- A duct that carries a fan behind a motor and leads its air forward. Datum: the duct's front edge.
- Motor: eight lugs on a square 252.6 across. M5 threads on both flanks at 14, 45 above and below centre.
- Shroud ahead: 257 square inside, corner faces 152.6 from the axis. It ends at +7; the duct goes into it.
- Fan plate at 222, riveted at 233 through tabs on top and both flanks: 4 mm rivets, 10 either side of centre.
- Fan set about 1.8 kg; its rearmost part reaches 240.5 and must be covered.
- On top at 47: a socket with M20 thread, 64 right of centre seen from the front, and an M4 earth stud 16 right.
- Spray, shop knocks. 1,000 a year.

Two neighbours leave a narrow band: the duct must slide over 252.6 and into 257. Sheet of 1.5 mm fits it, at 256 outside and 253 inside. That is 0.2 mm a side on the lugs and 0.5 in the shroud.

The section is a square with its corners cut back by 41 and bent to a 20 radius, so it follows the shroud's corner faces with 0.6 mm to spare. DC01 takes these bends and welds easily. Bare, it would rust in the spray, so it is painted after welding; a coat of 0.1 mm still leaves 0.1 a side on the lugs. Plugs keep the paint out of the earth stud's hole and the rivet holes, which it would narrow from 4.2 to the rivets' own 4. Round the earth stud only the inner face stays bare, where the ring terminal covers it. One blank is laser cut with all its holes, rolled at eight corners over a former, and closed by a weld along the top. The top rivets lie 10 mm to each side of that seam.

At 241 long it just covers the fan. The flank holes are 6.5 for M5 screws, which takes up the spread of the bends.

The part in build123d (millimetres):

```python
"""Blower casing. Its front edge is at z = 0; z runs to the rear, y up, and x to the left seen from the front.

Names that end in _Y count from the motor's flange face, 373 ahead of that edge.
"""

from math import cos, radians, sin, sqrt
from build123d import *

CHANNEL_X = 45
LUG_HOLE_Y = 387
SKIN_T = 1.5
SHROUD = 260
CASING_SEAM = 0.3  # a weld, drawn as its gap
CASING_PLAY, SHEET_HOLE = 1, 6.5  # room for the tolerance of the bends
CASING, CASING_CORNER, CASING_RADIUS, CASING_Y, CASING_L = SHROUD - 2 * SKIN_T - CASING_PLAY, 41, 20, 373, 241
RIVET_HOLE = 4.2
RIVET_X = 10
RIVET_Y = 606
BLOWER_SOCKET_X = 64
BLOWER_SOCKET_Y = 420
BLOWER_SOCKET_THREAD = 20
EARTH_STUD_X = 16
EARTH_STUD_D = 4


def octagon(across, corner, radius, inset=0):
    """The eight-sided section of the covers."""
    with BuildSketch() as shape:
        Rectangle(across - 2 * inset, across - 2 * inset)
        chamfer(shape.vertices(), corner - inset * (2 - sqrt(2)))
        fillet(shape.vertices(), radius - inset)
    return shape.sketch


def side_plane(angle, distance, z=0):
    """A plane that faces outward from the axis."""
    out = Vector(cos(radians(angle)), sin(radians(angle)), 0)
    return Plane(out * distance + Vector(0, 0, z), x_dir=(-out.Y, out.X, 0), z_dir=out)


def cover_section(across, corner, radius, seam, seam_side):
    """One wrap of sheet, with its seam above (1) or below (-1)."""
    with BuildSketch() as section:
        add(octagon(across, corner, radius))
        add(octagon(across, corner, radius, SKIN_T), mode=Mode.SUBTRACT)
        with Locations((0, seam_side * across / 2)):
            Rectangle(seam, 10, mode=Mode.SUBTRACT)
    return section.sketch


with BuildPart() as casing:
    extrude(cover_section(CASING, CASING_CORNER, CASING_RADIUS, CASING_SEAM, 1), CASING_L)
    for angle in (0, 90, 180):
        with Locations(side_plane(angle, CASING / 2, RIVET_Y - CASING_Y)), GridLocations(2 * RIVET_X, 0, 2, 1):
            Hole(RIVET_HOLE / 2, SKIN_T)
    for angle in (0, 180):
        with Locations(side_plane(angle, CASING / 2, LUG_HOLE_Y - CASING_Y)), GridLocations(2 * CHANNEL_X, 0, 2, 1):
            Hole(SHEET_HOLE / 2, SKIN_T)
    for x, hole in ((BLOWER_SOCKET_X, BLOWER_SOCKET_THREAD + 0.4), (EARTH_STUD_X, EARTH_STUD_D)):
        with Locations(side_plane(90, CASING / 2, BLOWER_SOCKET_Y - CASING_Y)), Locations((x, 0)):
            Hole(hole / 2, SKIN_T)

result = casing.part
```
